The lamp tower of a disinfection robot stands on a steel deck, and the deck stands on four of these posts over the chassis plate. Between the two lie electronics that a technician must reach from the sides.

- Lower neighbour: an aluminium plate, 5 mm thick, with a 6.6 mm hole for an M6 x 16 screw from below.
- Upper neighbour: the deck, 3 mm thick, with the same hole and screw from above.
- Distance between the two plates: 258 mm, equal on all four posts.
- Load: when the robot takes a door sill, the tower's rocking puts about 500 N along a post, pull or push, and 90 N across its end.
- It must survive repeated removal of the deck.
- 600 a year.

A plain round bar with a thread in each end does the whole job and leaves the sides of the bay open. I make it of aluminium 6061-T6, 20 mm across and 258 long, faced and tapped on a lathe so that the ends are square and all four lengths agree.

Taken as a cantilever, 90 N × 258 mm = 23 N m. On a section modulus of 785 mm³ that is 30 MPa, far below the alloy's yield. The 500 N along the post adds less than 2 MPa. The broad end faces also help the joints, since each rests on a ring and not just on its screw.

The M6 threads are 15 mm deep. The screws reach 11 mm in through the lower plate and 13 mm through the deck, so neither touches bottom. At the deck that is over two diameters of thread, which stands repeated removal. Both ends have a 0.5 mm chamfer.

The part in OpenSCAD (millimetres):

```openscad
// Upper post.

$fn = 96;

PITCH = [[3, 0.5], [4, 0.7], [5, 0.8], [6, 1.0]];
LEAD_IN = 0.5;
TOWER_Z = 464;
PLATE = 3;
MID_Z = 198;
MID_T = 5;
POST_D = 20;
POST_THREAD = 15;
MID_TOP = MID_Z + MID_T;
eps = 0.01;

// A blind hole that goes down from the origin: the thread, and the tap drill three pitches further.
module tapped_hole(size, depth) {
    pitch = lookup(size, PITCH);
    core = (size - pitch) / 2;
    end = -depth - 3 * pitch;
    rotate_extrude()
        polygon([
            [0, eps], [0, end - core * tan(31)], [core, end],
            [core, -depth], [size / 2, -depth], [size / 2, eps]
        ]);
}

// A round bar along z, with a chamfer at both ends.
module bar(diameter, length) {
    r = diameter / 2;
    rotate_extrude()
        polygon([
            [0, 0], [r - LEAD_IN, 0], [r, LEAD_IN],
            [r, length - LEAD_IN], [r - LEAD_IN, length], [0, length]
        ]);
}

diameter = POST_D;
length = TOWER_Z - PLATE - MID_TOP;
depth = POST_THREAD;

difference() {
    bar(diameter, length);
    translate([0, 0, length]) tapped_hole(6, depth);
    rotate([180, 0, 0]) tapped_hole(6, depth);
}
```
